House the circuit board that finds a magnetic tape on the floor, ahead of a vehicle's wheels.

Datum: middle of the case's lower edge, at its mouth; seen into the mouth, x to the right and y up.
- Board 136 × 23 × 1.6 mm, with parts up to 4 mm high. It should sit as low as possible. Its two M3 holes are at (±52, 21), 5.5 mm above its mid-line.
- The mouth is closed by the flat face of a stainless steel bracket, 154 mm wide and 56 mm high. Two countersunk M4 screws come through it at (±31, 42).
- A panel socket with an M8 × 1 thread, 6 mm long, leaves through the back at (12, 32.5).
- Polyurethane resin fills the case and must stick to it.
- The case must not disturb the magnetic field.
- 20 mm of depth is free.

Dry floors, some knocks; 300 a year.

Metal might disturb the field, and the resin must bond, so I choose ABS. At 300 a year it is milled from plate in one set-up, all from the mouth side.

The block is 150 × 49 × 15 mm. Its pocket is 142 × 35 mm with 5 mm corners, enough for the board and the socket's leads above it. The lower wall is only 3 mm thick, which puts the board's edge about 4 mm above the case's lower edge.

The pocket is 8.6 mm deep. The board takes 1.6 mm and its parts 4 mm, which leaves 3 mm for resin over them. The 6.4 mm floor behind is thick enough to thread: it holds the board's M3 screws and the whole 6 mm of the socket's thread, with no inserts or nuts.

Above the pocket an 11 mm solid band takes the two M4 screws. They pull the mouth against the bracket, which serves as the lid.

The model, in CadQuery:

```python
"""Sensor case."""

import cadquery as cq

CASE_L, CASE_H, CASE_T, CASE_Z = 150, 49, 15, 30
CASE_SCREWS = [(-31, 72), (31, 72)]
POCKET_L, POCKET_H, POCKET_DEPTH, CASE_WALL = 142, 35, 8.6, 3
GUIDE_BOARD_H = 23
GUIDE_BOARD_SCREWS = [(-52, 5.5), (52, 5.5)]
GUIDE_BOARD_Z = CASE_Z + CASE_WALL + 1 + GUIDE_BOARD_H / 2
CASE_EXIT = (-12, 62.5)  # an M8 socket of IEC 61076-2-104
GUIDE_THREAD = 8


def case_pocket():
    return (
        cq.Sketch()
        .push([(0, CASE_WALL + POCKET_H / 2)])
        .rect(POCKET_L, POCKET_H)
        .reset()
        .vertices()
        .fillet(5)
        .reset()
    )


CASE_TAPS = [(-y, z - CASE_Z) for y, z in CASE_SCREWS]
CASE_BOARD_TAPS = [(x, GUIDE_BOARD_Z - CASE_Z + y) for x, y in GUIDE_BOARD_SCREWS]
CASE_CABLE_HOLE = (-CASE_EXIT[0], CASE_EXIT[1] - CASE_Z)

case = (
    cq.Workplane("XY")
    .box(CASE_L, CASE_H, CASE_T, centered=(True, False, False))
    .translate((0, 0, -CASE_T))
    .copyWorkplane(cq.Workplane("XY"))
    .placeSketch(case_pocket())
    .cutBlind(-POCKET_DEPTH)
)
for points, d in ((CASE_TAPS, 4), (CASE_BOARD_TAPS, 3), ([CASE_CABLE_HOLE], GUIDE_THREAD)):
    case = case.copyWorkplane(cq.Workplane("XY")).pushPoints(points).hole(d)

result = case
```
